This part joins four battery cells in a row on a satellite: two parallel cells by their plus ends to the next two by their minus ends, so that 4 A crosses from pair to pair. The cells stand at 20 mm pitch with their ends in one plane, the plus contacts are 6.6 mm across, and the cans are nickel-plated steel that must not be overheated when joined. A fused lead is soldered to the outer face, the next conductor in the same plane begins 46 mm from the middle of the row, and the yearly need is six.

Soldering the strap to the cans would heat the cells for too long, so it is spot welded with both electrodes on its face. Copper would carry most of the welding current past the joint; nickel-plated DC01 steel heats where it should, and costs little.

The shape is a plain strip of 68 x 8 x 0.3 mm, laser cut from sheet. Its length is three pitches plus 8 mm, so it ends 4 mm beyond the outer cells' middles and 12 mm short of the next conductor. At 8 mm wide it covers the 6.6 mm contacts.

Steel conducts less well than copper, so the middle span needs a check. Over 20 mm, a section of 2.4 mm² has about 1.1 milliohm. At 4 A it drops 4 mV and gives off 17 mW, which is nothing to the cells.

The part in FreeCAD (millimetres):

```python
"""Link strap."""

import FreeCAD as App
import Part
from FreeCAD import Vector

LI_PITCH = 20
TAB_STRIP = (8, 0.3)


def centred(size, thickness, r=2):
    """A plate centred on the origin in x and y, with its upright edges rounded."""
    plate = Part.makeBox(size[0], size[1], thickness, Vector(-size[0] / 2, -size[1] / 2, 0))
    upright = [e for e in plate.Edges if e.BoundBox.ZLength > thickness / 2]
    return plate.makeFillet(r, upright)


cells = 4

piece = centred(((cells - 1) * LI_PITCH + TAB_STRIP[0], TAB_STRIP[0]), TAB_STRIP[1], 1)

result = piece
Part.show(result)
```
